Our aircraft's battery sits under a thin plastic dome that crews take off by hand. I need the piece that stiffens the dome's rim and locks it to the body.

Heights are from the arms' axis, radii from the body's centre. The dome's rim is at 40, with an inside radius of 152.8 there, narrowing to 136 at 73.5. The body has a ledge of inner radius 140, from 36.3 to 38 high. Four passages through it, 9 degrees wide and open to radius 145.8, lie 90 degrees apart. The dome drops in there and turns 12 degrees clockwise to a stop.

A 3 mm sponge seal lies on the ledge between radii 147 and 150. Squeezed by 0.9 it pushes up with about 80 N. Your piece must press on it and pull the dome down. Outdoors, -10 to 50 °C. Sixty a year.

The dome must go on by a short turn, against 80 N of seal pressure. That is 20 N at each of four lugs, light enough for sintered PA12, which also forms the undercuts without a tool at sixty a year.

A flat flange, 1.4 thick at height 40, presses on the seal. Its outer edge rises 7 mm along the dome's inside with 0.1 mm for glue, so the joint has area and the thin rim is stiffened. A 1.5 mm skirt of radius 139.3 hangs down inside the ledge with 0.7 clearance.

Four lugs on the skirt reach out to radius 145. They are 8 degrees wide, so each passes its 9 degree opening. Their tops lie at 36.2, only 0.1 under the ledge, which sets the seal's squeeze at 0.9. The leading 9 mm of each lug slopes by about 1.2 mm, so that turning draws the dome down on the seal.

The part in CadQuery (millimetres):

```python
"""Dome ring. Bonded into the dome's rim; it presses on the seal and carries the bayonet's lugs"""

import math
import cadquery as cq

GLUE_GAP = 0.2
DOME_SKIN = [(154, 40), (137, 74), (120, 99), (102, 118), (80, 132), (50, 143), (0, 149)]
DOME_WALL = 1.1
SEAM = DOME_SKIN[0][1]
LEDGE_R = 140
LUG_R = 145
LUG_ARC = 8
LUG_Z = (33.8, 36.2)
LUG_RAMP = (9, 1.3)
STOP_ANGLE = 253
LUG_ANGLES = [STOP_ANGLE + 8.9 + 90 * k for k in range(4)]
DOME_LAP = 7


def inset(curve, wall):
    """The inner face of a skin that is given from its lower end upward."""
    inner = []
    for k, (r, z) in enumerate(curve):
        (r0, z0), (r1, z1) = curve[max(k - 1, 0)], curve[min(k + 1, len(curve) - 1)]
        way = math.atan2(z1 - z0, r1 - r0)
        if r == 0:
            inner.append((0, z - wall))
        elif k in (0, len(curve) - 1):
            inner.append((r - wall / max(math.sin(way), 0.3), z))
        else:
            inner.append((r - wall * math.sin(way), z + wall * math.cos(way)))
    return inner


def revolved(points, arc=360):
    return cq.Workplane("XZ").polyline(points).close().revolve(arc, (0, 0, 0), (0, 1, 0))


def ring_section(r0, r1, z0, z1):
    return [(r0, z0), (r1, z0), (r1, z1), (r0, z1)]


skirt, top = (LEDGE_R - 2.2, LEDGE_R - 0.7), SEAM + DOME_LAP
ring = (
    cq.Workplane("XZ")
    .spline(inset(DOME_SKIN, DOME_WALL + GLUE_GAP / 2))
    .lineTo(0, SEAM)
    .close()
    .revolve(360, (0, 0, 0), (0, 1, 0))
    .intersect(cq.Workplane("XY", origin=(0, 0, SEAM)).circle(2 * LEDGE_R).extrude(DOME_LAP))
    .cut(revolved([(0, SEAM), (skirt[0], SEAM), (skirt[0], SEAM + 1.4), (150.4, SEAM + 1.4), (148, top), (0, top)]))
    .union(revolved(ring_section(*skirt, LUG_Z[0], SEAM + 1)))
)

ramp = [(-1, LUG_Z[1] - LUG_RAMP[1]), (LUG_RAMP[0], LUG_Z[1]), (LUG_RAMP[0], SEAM - 1), (-1, SEAM - 1)]  # draws the dome down as it is turned
lug = revolved(ring_section(skirt[0] + 0.5, LUG_R, *LUG_Z), LUG_ARC).cut(
    cq.Workplane("YZ", origin=(skirt[1] + 0.05, 0, 0)).polyline(ramp).close().extrude(8)
)
for angle in LUG_ANGLES:
    ring = ring.union(lug.rotate((0, 0, 0), (0, 0, 1), angle - LUG_ARC / 2))

result = ring
```
